At one end of a robot's roller brush a plate holds brush, motor and beam together; take the brush's axis as datum, x toward the robot negative. On its inner face sit the brush's bearing unit, with M6 bolts at heights ±26.5 round a 15 mm shaft; a 60 mm square gearmotor at (-125, 0), with a 50 mm pilot 3 mm high, a 17 mm shaft and four M5 on a 70 mm circle, which must move 2 mm away from the brush and 1 mm toward it to tension a belt; the beam's end, with M5 threads at (-84, 5) and (-84, 25); and a corner bracket's M5 screw at (-58, 25). Outside, the belt runs close to the plate under a case with M4 screws at x = -95 and -32. The belt pulls with up to 740 N, all is wet, and 600 plates are needed a year.

An 8 mm plate of 6061 is laser-cut to its outline, 186 x 69 mm, and the pockets are then milled.

The motor's movement shapes the most. Its pilot sits in a pocket 50 mm wide and 3.5 mm deep, lengthened by the 3 mm of travel, so it slides in line with the brush while the pocket's sides guide it. The shaft's opening and the four screw slots are lengthened alike. The screw heads sink 3 mm into 10 mm slots on the outer face, where they can be reached with the case off.

The beam's screws are countersunk, because the case's rim crosses the upper one and the belt runs close between the two. Bearing unit, corner bracket and case screw into threads in the plate itself, so no nuts are needed behind it. The M6 threads keep at least 4.5 mm of metal to the edge, and the case's inner screw lies 2 mm from the motor's pocket.

The brush shaft passes a 19 mm hole, with 2 mm to spare all round.

CAD program (OpenSCAD, mm):

```openscad
// Motor plate. The face at z = PLATE_T is the outer one.

$fn = 96;
eps = 0.01;

PLATE_T = 8;
BRUSH_X = 500;
BRUSH_Z = 70;
BEAM_X = 416;
BEAM_Z = 85;
BEAM_W = 20;
BEAM_H = 40;
BEAM_TOP = BEAM_Z + BEAM_H / 2;
BEAM_CELL = BEAM_H / 4;
END_PLATE_X0 = 340;
END_PLATE_X1 = 526;
END_PLATE_Z0 = 36;
BELT_RUN = 125;
MOTOR_TRAVEL = [-2, 1];  // the motor slides in slots: back to tension the belt, and toward the brush to slacken it
MOTOR_PILOT = 50;
MOTOR_PCD = 70;
UNIT_BOLTS = 53;
CASE_RUN = BELT_RUN - MOTOR_TRAVEL[0];
CASE_X = BRUSH_X - CASE_RUN / 2;
CASE_SCREWS = 63;
CORNER_HOLE = 16;
CLEAR_M5 = 5.5;
SUNK_HEAD_M5 = 11.2;

function ring_of(d, count, first = 0) =
    [for (k = [0 : count - 1]) let (t = first + k * 360 / count) d / 2 * [cos(t), sin(t)]];

BEAM_HOLES = [for (k = [-1, 1]) [BEAM_X - BRUSH_X, BEAM_Z - BRUSH_Z + k * BEAM_CELL]];
UNIT_HOLES = [for (k = [-1, 1]) [0, k * UNIT_BOLTS / 2]];
MOTOR_HOLES = [for (p = ring_of(MOTOR_PCD, 4, 45)) p - [BELT_RUN, 0]];
CASE_HOLES = [for (k = [-1, 1]) [CASE_X - BRUSH_X + k * CASE_SCREWS / 2, 0]];
CORNER_SPOT = [BEAM_HOLES[1][0] + BEAM_W / 2 + CORNER_HOLE, BEAM_HOLES[1][1]];
MOTOR_PLATE_THREADS = [[6, UNIT_HOLES], [5, [CORNER_SPOT]], [4, CASE_HOLES]];
PILOT_DEPTH = 3.5;
SHAFT_HOLE_D = 19;
HEAD_SLOT_W = 10;
HEAD_SLOT_DEPTH = 3;
PLATE_TOP = BEAM_TOP - BRUSH_Z;
PLATE_BOTTOM = END_PLATE_Z0 - BRUSH_Z;
PLATE_TIP = END_PLATE_X1 - BRUSH_X;

// Holes through the plate.
module drill(d, places) {
    for (p = places)
        translate([p[0], p[1], -eps])
            cylinder(d = d, h = PLATE_T + 2 * eps);
}

// Holes for ISO 10642 countersunk screws.
module sink(clear, head, places) {
    depth = (head - clear) / 2;
    drill(clear, places);
    for (p = places)
        translate([p[0], p[1], PLATE_T - depth])
            cylinder(r1 = clear / 2, r2 = head / 2 + eps, h = depth + eps);
}

// Slots from z0 up to z1 that let what stands at spots move along x by travel [from, to].
module slot(width, travel, z0, z1, spots) {
    for (p = spots)
        translate([p[0], p[1], z0])
            linear_extrude(z1 - z0)
                hull()
                    for (t = travel)
                        translate([t, 0])
                            circle(d = width);
}

module motor_plate_blank() {
    x = END_PLATE_X0 - BRUSH_X;
    difference() {
        linear_extrude(PLATE_T)
            hull()
                for (y = [PLATE_BOTTOM + 5, PLATE_TOP - 5]) {
                    translate([x + 5, y])
                        circle(5);
                    translate([PLATE_TIP - 22, y + sign(y) * (5 - 22)])
                        circle(22);
                }
        drill(SHAFT_HOLE_D, [[0, 0]]);
        slot(SHAFT_HOLE_D, MOTOR_TRAVEL, -eps, PLATE_T + eps, [[-BELT_RUN, 0]]);
    }
}

difference() {
    motor_plate_blank();
    slot(MOTOR_PILOT, MOTOR_TRAVEL, -eps, PILOT_DEPTH, [[-BELT_RUN, 0]]);
    slot(CLEAR_M5, MOTOR_TRAVEL, -eps, PLATE_T + eps, MOTOR_HOLES);
    slot(HEAD_SLOT_W, MOTOR_TRAVEL, PLATE_T - HEAD_SLOT_DEPTH, PLATE_T + eps, MOTOR_HOLES);  // the lower one nearer the brush also drains the belt case
    sink(CLEAR_M5, SUNK_HEAD_M5, BEAM_HOLES);
    for (thread = MOTOR_PLATE_THREADS)
        drill(thread[0], thread[1]);
}
```
